One shaft carries everything that turns in a small servo motor of 23 N m peak and 4,100 rpm. From the motor's flange face, with z toward the rear: a keyed 16 mm bore pinion from −58 to −16, held by an end washer and M5 screw; a lip seal for 20 mm between −13 and −6; a 20 × 47 × 14 bearing from −5 to 9; a bonded magnet rotor, 28 mm bore, from 24 to 74; a 17 × 35 × 10 bearing from 89; a 10 N m brake hub, keyed 16 mm bore, between 114 and 142; and a sensor rotor of 12 mm bore from 148 to 166, with a 3 mm tab and an M4 end screw. Gear oil wets the pinion end. Keys are 5 × 5 × 22. Yearly need: 400.

Every neighbour slides on from one end or the other, so the diameters must fall both ways from the middle. I turn the shaft from C45, 221.5 mm long, with its largest step of 34 mm as the stop for the rotor.

Forward of that come 26 mm as the bearing's shoulder, 20 mm for bearing and seal together, and 16 mm for the pinion. Rearward come 28, 22, 17, 16 and 12 mm.

Turning alone does not make a seal's track. At 4,100 rpm the lip rubs at π × 0.020 × 4,100 / 60 = 4.3 m/s; plain C45 is too soft for that, and turning marks would pump gear oil past the lip toward the brake. So I have the 20 mm step induction-hardened to at least 55 HRC under the seal, then plunge-ground to Ra 0.2 to 0.8 µm from −16 to −6. That stretch is ground to 20 f7, at least 0.02 mm under size, so that the bearing, which is pressed on from this end, passes over the track without scoring it.

The pinion end is the weakest place. With the 3 mm keyway taken off the full diameter, 23 N m gives 16 × 23,000 / (π × 13³) = 53 MPa, which C45 bears easily. The key presses on the pinion with 2,875 N over 17 × 2 mm, or 85 MPa.

The shaft stops 2 mm short of the pinion's end and 0.5 mm short of the sensor's, so the end washers clamp those parts and not the shaft. An open slot 3 mm wide and 1.5 mm deep takes the sensor's tab.

The part in CadQuery (millimetres):

```python
"""Wrist motor shaft."""

import math
import cadquery as cq

COARSE = {3: 0.5, 4: 0.7, 5: 0.8, 6: 1, 8: 1.25, 10: 1.5, 12: 1.75, 16: 2, 20: 2.5, 24: 3}


class SMALL:
    body_l = 94
    shield_t = 14
    stack = (24, 74)
    front = (20, 47, 14)
    front_z = -5
    rear = (17, 35, 10)
    rotor_bore = 28
    end_d = 16
    end = (-56, -16)
    key = (5, 5, 22)
    end_screw = 5
    brake_l = 38


RESOLVER_L = 22
RESOLVER_BORE = 12
SHIELD_SPIGOT = 5
RESOLVER_TAB = (3, 1.5)


def turned(*steps, lead=0.5):
    """A solid of steps (diameter, from, to) along z, with every outer corner chamfered."""
    points = [(0, steps[0][1])]
    for k, (d, z0, z1) in enumerate(steps):
        before, after = steps[k - 1][0] if k else 0, steps[k + 1][0] if k + 1 < len(steps) else 0
        points += [(d / 2 - lead, z0), (d / 2, z0 + lead)] if lead and d - before > 2 * lead else [(d / 2, z0)]
        points += [(d / 2, z1 - lead), (d / 2 - lead, z1)] if lead and d - after > 2 * lead else [(d / 2, z1)]
    return spun(*points, (0, steps[-1][2]))


def spun(*points):
    """The polygon of (radius, z) revolved about z."""
    return cq.Workplane("XZ").polyline(points).close().revolve(360, (0, 0, 0), (0, 1, 0))


def tapped(d, depth):
    """A blind thread down from the origin, with the tap drill's run-on below it, to be cut away."""
    pitch = COARSE[d]
    core, floor = round(d - pitch, 1) / 2, depth + 2 * pitch
    return spun((0, 0), (d / 2, 0), (d / 2, -depth), (core, -depth), (core, -floor), (0, -floor - core * math.tan(math.radians(20))))


def key_depth(m):
    """In the shaft, after DIN 6885."""
    return (m.key[1] + 1) / 2


def brake_z(m):
    return m.body_l + m.shield_t


def key_places(m):
    """Under the pinion and under the brake's hub."""
    return [(m.end_d / 2 - key_depth(m), 0, z) for z in (sum(m.end) / 2, brake_z(m) + m.brake_l / 2)]


def tab_slot(m):
    """The middle of the slot's floor, in the resolver's stub."""
    return (RESOLVER_BORE / 2 - RESOLVER_TAB[1], 0, brake_z(m) + m.brake_l + RESOLVER_L - 4)


m = SMALL

front_end, rear_start, brake_end = m.front_z + m.front[2], m.body_l - SHIELD_SPIGOT, brake_z(m) + m.brake_l
tip = brake_end + RESOLVER_L - 2.5
# Under the seal the front bearing's step is induction-hardened to 55 HRC, then plunge-ground to f7 and Ra 0.2 to 0.8 from the pinion's end of the step to z = -6.
shaft = turned((m.end_d - 0.02, *m.end), (m.front[0], m.end[1], front_end), (m.front[0] + 6, front_end, m.stack[0] - 6), (m.rotor_bore + 6, m.stack[0] - 6, m.stack[0]),
               (m.rotor_bore - 0.05, m.stack[0], m.stack[1] + 2), (m.rear[0] + 5, m.stack[1] + 2, rear_start), (m.rear[0], rear_start, brake_z(m)),
               (m.end_d - 0.02, brake_z(m), brake_end + 2), (RESOLVER_BORE - 0.02, brake_end + 2, tip))
for place in key_places(m):
    shaft = shaft.cut(cq.Workplane("YZ", origin=place).slot2D(m.key[2], m.key[0], 90).extrude(m.key[1]))
shaft = shaft.cut(cq.Workplane("YZ", origin=tab_slot(m)).slot2D(16, RESOLVER_TAB[0], 90).extrude(RESOLVER_TAB[1]))
shaft = shaft.cut(tapped(4, 10).translate((0, 0, tip)))
shaft = shaft.cut(tapped(m.end_screw, 2 * m.end_screw + 2).rotate((0, 0, 0), (1, 0, 0), 180).translate((0, 0, m.end[0])))

result = shaft
```
